This housing encloses the last gear pair of a robot's track drive, in grease, on the outside of the hull wall. Heights count outward from the wall.

- Axis A (sprocket shaft): two 30208 taper bearings and a 50 × 80 × 8 seal. The shaft's flange starts at 99.5 mm. A lies 117 mm above the ground.
- Axis B (pinion), 84 mm from A: a 6206 bearing from 42 to 58 mm. A ring of 96.95 mm, 3.9 mm high, centres the housing here.
- Gears: 90 mm over the tips, from 12.5 to 40.5 mm.
- Fixing: M8 threads behind the wall on a 55 mm radius about B, every 45° from 22.5° off line A–B. The wall itself may be tapped.
- Beyond 55 mm the track wraps A at 93 mm radius. Its upper run leaves tangentially, its normal 61° from line A–B.
- Load: 430 N m peak; 4.5 kN track pull at 130 mm.
- Mud, water. 120 a year.

Both bearing axes must stay parallel and 84 mm apart, so I want them in one piece. At 120 a year I mill it from a 6061-T6 block, since a casting would need a pattern and the same boring afterwards. It is anodised against mud and water.

The gear rooms are 94 mm across, 2 mm clear of the teeth. The wall round A is only 6 mm there, because every millimetre costs ground clearance; 64 mm remain. The wide flange stops at 50 mm, short of the track. Beyond it only a 40 mm radius boss over the pinion and a 100 mm nose go on.

The nose runs out to 97 mm, 2.5 mm short of the shaft's flange, so the outer taper bearing sits as near the sprocket as it can. A shoulder between the two 80 mm seats takes both cups. The 6206 seat is a sliding fit, so the housing slips over a bearing already on its shaft. Four screws reach the threads round B, and two hold ears beside A.

The model, in build123d:

```python
"""Output housing. Holds the spur pair in grease, against the hull's side. Seats 80 P7 for two 30208 cups, back to back, and a seal 50 x 80 x 8; 62 H7 for a 6206."""

import math
from build123d import *

DRIVE_BOLT_R = 55
SPUR_MODULE = 3
SPUR_TEETH = 28
SPUR_FACE = (12.5, 40.5)
SPUR_CENTRES, SPUR_ROOM, HOUSING_T, PILOT = SPUR_MODULE * SPUR_TEETH, 94, 50, (97, 4)
UP = (0, 0, 1)
DOWN = (0, 0, -1)
LEFT = (1, 0, 0)
CUT = Mode.SUBTRACT


def sin(degrees):
    return math.sin(math.radians(degrees))


def cos(degrees):
    return math.cos(math.radians(degrees))


def tan(degrees):
    return math.tan(math.radians(degrees))


def at(point, way=UP, x=None):
    """A place at the point, with its z along way."""
    return Location(Plane(origin=tuple(point), x_dir=x and tuple(x), z_dir=tuple(way)))


def half_section(*points):
    """The section of a round piece as (diameter, z); a third number chamfers that corner."""
    corners = [Vector(p[0] / 2, 0, p[1]) for p in points]
    outline = []
    for k, (corner, point) in enumerate(zip(corners, points)):
        neighbours = (corners[k - 1], corners[(k + 1) % len(corners)])
        outline += [corner + (n - corner).normalized() * point[2] for n in neighbours] if len(point) > 2 else [corner]
    return Face(Wire.make_polygon(outline))


def turn(*points, mode=Mode.ADD):
    revolve(half_section(*points), Axis.Z, mode=mode)


def peg(diameter, z0, z1, places=((0, 0),), mode=Mode.ADD):
    """Cylinders from z0 to z1 along each place's z."""
    with Locations(*places):
        add(Solid.make_cylinder(diameter / 2, z1 - z0, Plane((0, 0, z0))), mode=mode)


def holes(diameter, z0, z1, places=((0, 0),)):
    peg(diameter, z0, z1, places, CUT)


def lead_in(diameter, width, places):
    """A 30 degree cone at the mouth of a bore that runs along each place's z."""
    with Locations(*places):
        add(Solid.make_cone(diameter / 2 + width, diameter / 2, width / tan(30)), mode=CUT)


REDUCER_SCREWS = [(SPUR_CENTRES + DRIVE_BOLT_R * cos(a), DRIVE_BOLT_R * sin(a)) for a in (-112.5, -22.5, 22.5, 112.5)]
EAR_SCREWS = [(60 * cos(a), 60 * sin(a)) for a in (-100, 100)]
HOUSING_NIPPLE = at((SPUR_CENTRES + 63, 0, HOUSING_T / 2), LEFT)
PINION_BEARING, CUP_SHOULDER, NOSE_END = (SPUR_FACE[1] + 1.5, SPUR_FACE[1] + 17.5), (SPUR_FACE[1] + 19.75, 66), 97
PINION_BEARING_SEAT = 62.03  # H7: the 6206's outer ring has a standing load, and slides in

pinion = [(SPUR_CENTRES, 0)]
with BuildPart() as housing:
    with BuildSketch() as outline:
        Circle(SPUR_ROOM / 2 + 6)
        with Locations(*pinion):
            Circle(63)
        Polygon((EAR_SCREWS[0][0], EAR_SCREWS[0][1] - 9), (SPUR_CENTRES, -63), (SPUR_CENTRES, 63), (EAR_SCREWS[1][0], EAR_SCREWS[1][1] + 9), align=None)
        with Locations(*EAR_SCREWS):
            Circle(9)
        fillet([v for v in outline.vertices() if abs(math.hypot(v.X, v.Y) - SPUR_ROOM / 2 - 6) < 0.01 and abs(v.Y) > 1], 11)
    extrude(amount=HOUSING_T)
    with BuildSketch(Plane.XY.offset(HOUSING_T)) as bosses:
        Circle(50)
        with Locations(*pinion):
            Circle(40)
        fillet([v for v in bosses.vertices() if abs(v.Y) > 1], 11)
    extrude(amount=PINION_BEARING[1] + 6 - HOUSING_T)
    peg(100, HOUSING_T, NOSE_END)
    holes(SPUR_ROOM, 0, PINION_BEARING[0], [(0, 0), *pinion])
    holes(PILOT[0], 0, PILOT[1], pinion)
    holes(PINION_BEARING_SEAT, 0, PINION_BEARING[1], pinion)
    holes(52, 0, PINION_BEARING[1] + 1, pinion)
    turn((0, 0), (79.95, 0), (79.95, CUP_SHOULDER[0]), (70, CUP_SHOULDER[0]), (70, CUP_SHOULDER[1]), (79.95, CUP_SHOULDER[1]), (79.95, NOSE_END), (0, NOSE_END), mode=CUT)
    lead_in(79.95, 0.5, [at((0, 0, NOSE_END), DOWN), at((0, 0, PINION_BEARING[0]))])
    lead_in(PINION_BEARING_SEAT, 0.5, [at((SPUR_CENTRES, 0, PINION_BEARING[0]))])
    holes(9, 0, HOUSING_T, REDUCER_SCREWS + EAR_SCREWS)
    holes(6, -17, 1, [HOUSING_NIPPLE])

result = housing.part
```
